This is the front half of the skin on a robot's left upper arm; a back half meets it at y = 0. From the shoulder's centre, with z up, x outward and the front at -y: the frame inside is a pair of upright 2 mm plates with outer faces at y = ±24, both pierced by 8.4 mm holes at x = 0, z = -62 and -108. A guard of 49.2 mm radius turns inside the shoulder. The 23 mm drive shaft enters from the body, 16 degrees above level, and swings 80 degrees up over the top as the arm lifts sideways. A cuff takes over at z = -176, on a plane that falls 7 degrees toward the front. No fastener may show from the front. Visitors will touch it; 100 a year.

The cover must follow a moving shaft, hold itself on the frame and show no screws. In a mould the slot and ball would draw along y, but the posts' 12 mm shoulders stand clear of the front wall and would be undercuts. At 100 a year a mould would not pay anyway, so I print it in PA12, with a 2 mm wall, and paint it.

The top is a ball of 52 mm radius, which leaves 0.8 mm over the guard inside. It runs into a slightly oval sleeve that ends 0.3 mm short of the cuff's plane. The shaft's slot is 26 mm wide over both halves, so the 23 mm shaft has 1.5 mm on each side. It runs from the body side over the top, and ends some 16 degrees past the shaft's axis at each end of the swing; the shaft's own radius takes 13 of these.

Two 8 mm posts grow from the front wall, pass through both plates and end at y = 23.5, 0.5 mm short of the rear plate's outer face. A 12 mm shoulder on each bears on the front plate and sets the depth. Pilot holes of 2.3 mm in their ends take tapping screws from behind, which draw both halves on to the frame together. Flush ends would leave nothing for tolerance: a post printed 0.3 mm long would meet the back half before the rear plate does, and the cover would sit 0.3 mm loose. With the 0.5 mm, such a post still stays 0.2 mm clear of the back half.

The model, in CadQuery:

```python
"""Arm cover front left."""

import math
import cadquery as cq

FRONT, BACK = -1, 1
# height, half width, half depth and centre of each section
UPPER_ARM_ROWS = ((-206, 36, 36, 2), (-180, 39, 39, 3), (-130, 41, 43, 6), (-80, 43, 46, 8), (-40, 43, 47, 9),
                  (-12, 42, 47, 9), (12, 37, 42, 9))
SEAM_GAP = 0.6
COVER_WALL = 2
BRACKET_T = 2
SHOULDER_DROOP = 16
BALL_R = 52
ROLL = 80
CUFF_TOP = -176
CUFF_SLOPE = 7
ARM_POSTS = (-62, -108)
POST_SHORT = 0.5  # the front posts end so far inside the rear plate's outer face
SERVO_HEIGHT = 44
PILOT = 2.3


def polar(radius, angle):
    return radius * math.cos(math.radians(angle)), radius * math.sin(math.radians(angle))


def evenly(rows, count):
    """Rows at even steps, on curves that pass through the given ones without overshoot."""
    steps = [math.hypot(b[0] - a[0], max(abs(v - u) for u, v in zip(a[1:3], b[1:3]))) for a, b in zip(rows, rows[1:])]
    rates = [[(v - u) / h for u, v in zip(a, b)] for a, b, h in zip(rows, rows[1:], steps)]
    slopes = [rates[0], *([2 * p * q / (p + q) if p * q > 0 else 0 for p, q in zip(a, b)] for a, b in zip(rates, rates[1:])), rates[-1]]
    out = []
    for i in range(count):
        s, k = i * sum(steps) / (count - 1), 0
        while k < len(steps) - 1 and s > steps[k]:
            s, k = s - steps[k], k + 1
        t, h = s / steps[k], steps[k]
        out.append([(1 + 2 * t) * (1 - t) ** 2 * a + t * (1 - t) ** 2 * h * p + t * t * (3 - 2 * t) * b + t * t * (t - 1) * h * q
                    for a, b, p, q in zip(rows[k], rows[k + 1], slopes[k], slopes[k + 1])])
    return out


def level(side, count, z, half, deep, centre):
    """Points along the FRONT or BACK half of one section, from the left seam to the right one."""
    points = []
    for k in range(count):
        u, v = polar(1, 180 * k / (count - 1))
        points.append(cq.Vector(centre + u * half, side * deep * v, z))
    return points


def contours(rows, depth, side):
    """Half sections from the lowest to the highest, so far under the surface."""
    count = 11
    levels = [level(side, count, *row) for row in evenly(rows, 2 * len(rows))]
    edges = []
    for i, points in enumerate(levels):
        below, above, moved = levels[max(i - 1, 0)], levels[min(i + 1, len(levels) - 1)], []
        for k, point in enumerate(points):
            along = points[k + 1] - points[k - 1] if 0 < k < count - 1 else cq.Vector(0, -side if k else side, 0)
            normal = along.cross(above[k] - below[k]).normalized() * side
            if i in (0, len(levels) - 1):  # the ends stay flat
                normal = cq.Vector(normal.x, normal.y, 0) * (1 / (1 - normal.z ** 2))
            moved.append(point - normal * depth)
        ways = [cq.Vector(0, side * abs(moved[1].y), 0), cq.Vector(0, -side * abs(moved[-2].y), 0)]
        edges.append(cq.Edge.makeSpline(moved, tangents=ways, parameters=[float(k) for k in range(count)], scale=False))
    return edges


def skin(rows, depth=0):
    """The smooth solid through the rows; with depth, the one that lies so far under its surface."""
    pairs = zip(contours(rows, depth, FRONT), contours(rows, depth, BACK))
    return cq.Workplane(obj=cq.Solid.makeLoft([cq.Wire.assembleEdges(list(pair)) for pair in pairs]))


def arm(depth=0):
    """The upper arm with the ball of its shoulder, so far under the surface."""
    ball = cq.Workplane("XY").sphere(BALL_R - depth).rotate((0, 0, 0), (0, 0, 1), 90)
    return skin(UPPER_ARM_ROWS, depth).union(ball)


def pegs(d, start, length):
    """Round bars at the posts, from a value on the y axis towards the front."""
    return (
        cq.Workplane("XZ", origin=(0, start, 0))
        .pushPoints([(0, z) for z in ARM_POSTS])
        .circle(d / 2)
        .extrude(length)
    )


def fan(start, end, radius=90):
    """The corners of a sector about the origin between two angles."""
    return [(0, 0), *(polar(radius, start + (end - start) * k / 3) for k in range(4))]


seat = SERVO_HEIGHT / 2 + BRACKET_T
post_end = seat - POST_SHORT

front_half = cq.Workplane("XY").box(200, 100 - SEAM_GAP / 4, 400).translate((0, -(100 + SEAM_GAP / 4) / 2, -100))
above_cuff = (
    cq.Workplane("XY")
    .box(800, 800, 400, centered=(True, True, False))
    .rotate((0, 0, 0), (1, 0, 0), CUFF_SLOPE)
    .translate((0, 0, CUFF_TOP + SEAM_GAP / 2))
)

# the shaft's slot runs on over the top of the ball
slot = (
    cq.Workplane("XZ")
    .polyline(fan(180 - SHOULDER_DROOP - ROLL - 16, 180 - SHOULDER_DROOP + 17))
    .close()
    .extrude(13, both=True)
)

cover = arm().cut(arm(COVER_WALL)).intersect(front_half).intersect(above_cuff).cut(slot)

# posts from within the cover's wall to their seat on the frame, with pilot holes
posts = pegs(8, post_end, post_end + 120).intersect(skin(UPPER_ARM_ROWS, COVER_WALL / 2))
cover = cover.union(posts).cut(pegs(PILOT, post_end, 13))

# the posts pass through both legs of the frame, and bear on the first by a shoulder
result = cover.union(pegs(12, -seat, 4))
```
